Two rollers at the front of the bank unit guide the tether on its way to the reel. Each needs a fixed axle.

The axle sits between two steel brackets whose inner faces are 740 mm apart. Each bracket has a 9 mm hole on the axle's line for an M8 × 20 screw through 10 mm of plate. The roller is a 50 mm tube with a 44 mm bore. A plastic bush in each end, bored to suit your axle, runs on it from 0.5 to 40 mm off the bracket.

The tether pulls with 2.8 kN at most and turns by no more than a right angle, so a roller sees up to 4 kN, which may act as near as 90 mm to either bracket. It turns slowly, outdoors, and gets splashed. That makes 80 axles a year.

The tube carries the tether across the span; the axle is loaded only close to its ends. With the tether 90 mm from a bracket, the nearer bush takes 3.6 kN about 20 mm from that bracket, a moment of 71 N m. A 16 mm bar has a section modulus of 402 mm³, so it sees 177 MPa, three quarters of the yield of S235.

Bright bar already has a smooth, round surface for plastic bushes, so nothing is turned. The bar is sawn to 740 mm and tapped M8, 16 mm deep, in both ends. A 20 mm screw through the 10 mm bracket then has 10 mm of thread in steel. Drawn tight, the two axles also tie the brackets together at a fixed distance.

Zinc plating is enough against splashes.

CAD program (FreeCAD, mm):

```python
"""Guide axle."""

import FreeCAD as App
import Part
from FreeCAD import Vector

PITCH = {3: 0.5, 4: 0.7, 5: 0.8, 6: 1, 8: 1.25, 10: 1.5, 12: 1.75, 14: 2, 16: 2}
GUIDE_AXLE_D = 16
BRACKET_X = (680, 1430)
BRACKET_T = 10
X, Z = Vector(1, 0, 0), Vector(0, 0, 1)


def tapped_hole(d, depth):
    """A tapped hole down from the origin: thread, tap drill and drill point."""
    core = round(d - PITCH[d], 1)
    floor = depth + 3 * PITCH[d]
    tip = 0.3 * core
    thread = Part.makeCylinder(d / 2, depth, Vector(0, 0, -depth), Z)
    drill = Part.makeCylinder(core / 2, floor - depth, Vector(0, 0, -floor), Z)
    point = Part.makeCone(0, core / 2, tip, Vector(0, 0, -floor - tip), Z)
    return thread.multiFuse([drill, point]).removeSplitter()


GUIDE_AXLE_L = BRACKET_X[1] - BRACKET_X[0] - BRACKET_T


def make_guide_axle():
    bar = Part.makeCylinder(GUIDE_AXLE_D / 2, GUIDE_AXLE_L, Vector(0, 0, -GUIDE_AXLE_L / 2), Z)
    top = tapped_hole(8, 16).translated(Vector(0, 0, GUIDE_AXLE_L / 2))
    bottom = top.rotated(Vector(0, 0, 0), X, 180)
    return bar.cut(top).cut(bottom)


result = make_guide_axle()
Part.show(result)
```
